A palletizing robot stands on four legs of 152.4 mm square steel tube, each welded upright to the middle of a 320 mm square, 19 mm thick foot plate, and this part stiffens the joint on each leg's two outer faces. From the leg's face 83.8 mm of plate is free; the M20 anchors lie 125 mm from the leg's axis in both directions, and a weld runs round the leg's foot. When the robot swings hard, a foot bends with up to 1.5 kN m while the leg pulls or pushes with 18 kN. The stand is painted and used indoors; 6,400 pieces are needed a year.

The part is a rib between two steel faces, so I cut it from 9.53 mm S235 plate, which welds readily to leg and foot. It is 75 mm wide, within the 83.8 mm of free plate, and 180 mm high. On the leg's centre line it stays clear of the anchors at the corners.

If one rib takes the whole moment at its outer end, 151 mm from the leg's axis, it bears 1.5 kN m / 0.151 m = 10 kN. The stress runs along the sloping edge, so I take the section square to it. It is highest at the edge's lower end, where this section is 44 mm long: 10 kN × 20.6 mm of bending gives 67 MPa, and the 9.4 kN along the edge adds 22 MPa. Together that is some 90 MPa, well below the yield of 235 MPa.

The inner corner is cut off by 10 mm, so that the rib clears the weld round the leg. The upper end is 15 mm wide and the outer end 15 mm high, so neither runs out to a thin point that would burn away in welding.

The part in CadQuery (millimetres):

```python
"""Pedestal gusset."""

import cadquery as cq

GUSSET = (75, 180, 9.53)

wide, high, thick = GUSSET

result = (
    cq.Workplane("XY")
    .polyline([(10, 0), (wide, 0), (wide, 15), (15, high), (0, high), (0, 10)])
    .close()
    .extrude(thick)
)
```
